A cabinet door closes with a quarter-turn lock. This is the piece behind the door that the lock turns, and that catches behind the door post.

- The lock's shaft ends in a 7 mm square, 2.8 mm long, with an M5 thread in its end.
- The post's edge is 14 mm from the lock's axis. A second, identical lock works from the other side of the same post, which is 64 mm wide.
- When unlocked, the piece must pass the post's edge as the door swings open.
- The post's rear face is 0.3 mm in front of the piece.
- Someone may pull at the locked door with 100 N.
- Indoor use near oil.
- Two doors a machine, 120 pieces a year.

A flat strip with a square hole is all that the lock needs, so it is laser-cut from 3 mm S235 and zinc-plated against rust.

The long end reaches 34 mm from the axis and so overlaps the post by 20 mm. Two tongues then take 40 of the post's 64 mm and leave 24 mm between their tips. Turned upright, the strip is 9 mm to each side of the axis and clears the post's edge by 5 mm. The short end is 10 mm, so it never touches the post during the turn.

The square hole is 7.5 mm, an easy fit on the 7 mm square. The strip is slightly thicker than the square is long, so the M5 screw clamps it and does not bottom on the shaft. The weakest section is beside the hole: 10.5 × 3.04² / 6 = 16 mm³. With 100 N at the middle of the overlap, 24 mm out, it sees about 150 MPa.

The part in build123d (millimetres):

```python
"""Lock tongue."""

from build123d import *

T3 = 3.04
X, Y, Z = Vector(1, 0, 0), Vector(0, 1, 0), Vector(0, 0, 1)
CUT = Mode.SUBTRACT
LOCK_INSET = 44


def about(middle, width):
    return middle - width / 2, middle + width / 2


def ends(span):
    """A span is (from, to), or a width about zero."""
    return sorted(span) if isinstance(span, (tuple, list)) else about(0, span)


def across(axis, offset):
    """The sketch plane across an axis: (y, z) across X, (x, z) across Y, (x, y) across Z."""
    return Plane.YZ.offset(offset) if axis == X else Plane.XZ.offset(-offset) if axis == Y else Plane.XY.offset(offset)


def block(x, y, z, mode=Mode.ADD):
    spans = [ends(s) for s in (x, y, z)]
    with Locations(tuple((a + b) / 2 for a, b in spans)):
        Box(*(b - a for a, b in spans), mode=mode)


def prism(corners, axis, span, mode=Mode.ADD):
    """An extruded outline; a corner's third number is its radius."""
    low, high = ends(span)
    with BuildSketch(across(axis, low)) as sketch:
        Polygon(*[c[:2] for c in corners], align=None)
        for radius in sorted({c[2] for c in corners if len(c) > 2 and c[2]}):
            fillet([sketch.vertices().sort_by_distance((*c[:2], 0))[0] for c in corners if c[2:] == (radius,)], radius)
    extrude(sketch.sketch, high - low, dir=axis, mode=mode)


def oblong(u, v, radius=0):
    (u0, u1), (v0, v1) = ends(u), ends(v)
    return [(u0, v0, radius), (u1, v0, radius), (u1, v1, radius), (u0, v1, radius)]


with BuildPart() as part:
    prism(oblong(18, (-10, LOCK_INSET - 10), 5), Z, (-T3, 0))  # a quarter turn brings it behind the middle post
    block(7.5, 7.5, (-T3, 0), CUT)

result = part.part
```
